Inside a sealed tracked carrier an 8.5 kg battery needs a seat. It measures 170 fore and aft, 250 across and 160 high.

From the battery's centre: two ribs, each with a 30 wide flat top, run across the hull at 57.5 ahead and behind. Each has M5 threads 146 to the left and right. Two straps, 20 wide, pass over the battery above the ribs. They hold it down and sideways, and their feet reach out to 154 and share those four screws. Nothing holds the battery fore and aft yet; that is this part's job, against knocks of 3 g.

The motors leave 172 free on either side, and the equipment plate begins 102 ahead. The part must come out through a round hatch of 488. It stays dry. Twenty a year.

Only fore-and-aft support is missing, so the tray needs just two lips, one along each long side of the battery. It is a laser-cut blank of 2 mm 5052-H32 with two bends and no tooling.

The lips stand 170.8 mm apart inside, which gives the battery 0.4 mm at each face. They are 16 mm high. A 3 g knock is 8.5 x 3 x 9.81 = 250 N; at the top of one lip, 14 mm above the floor, and spread over the 250 mm of its 312 mm on which the battery bears, it bends the sheet to 250 x 14 / (250 x 2² / 6) = 21 MPa, far below yield.

The floor is 312 mm long, 2 mm past the straps' feet at each end, so the feet lie flat on it. Four 5.5 mm holes, at 57.5 and 146 mm from the centre, take the shared screws. With a diagonal of 358 mm the tray passes the hatch flat.

CAD program (build123d, mm):

```python
"""Battery tray."""

from build123d import *

SIDES = (-1, 1)
RIB_XS = (-255, -140, -25, 90)
RIB_SCREW_Y = 146
BATTERY = (170, 250, 160)
TRAY_T = 2
TRAY_LIP = 16
BATTERY_PLAY = 0.4
STRAP_FOOT = 154
CLEAR = {3: 3.4, 4: 4.5, 5: 5.5, 6: 6.6, 8: 9, 10: 11}


def grid(w, h):
    return [(i * w / 2, j * h / 2) for i in SIDES for j in SIDES]


TRAY_HOLES = grid(RIB_XS[1] - RIB_XS[0], 2 * RIB_SCREW_Y)
TRAY_HALF, TRAY_L = BATTERY[0] / 2 + TRAY_T + BATTERY_PLAY, 2 * STRAP_FOOT + 4

with BuildPart() as tray:
    with BuildSketch(Plane.XZ) as section:
        Rectangle(2 * TRAY_HALF, TRAY_LIP, align=(Align.CENTER, Align.MIN))
        with Locations((0, TRAY_T)):
            Rectangle(2 * (TRAY_HALF - TRAY_T), TRAY_LIP, align=(Align.CENTER, Align.MIN), mode=Mode.SUBTRACT)
        fillet(section.vertices().group_by(Axis.Y)[1], TRAY_T)
        fillet(section.vertices().group_by(Axis.Y)[0], 2 * TRAY_T)
    extrude(amount=TRAY_L / 2, both=True)
    with Locations(*TRAY_HOLES):
        Hole(CLEAR[5] / 2)

result = tray.part
```
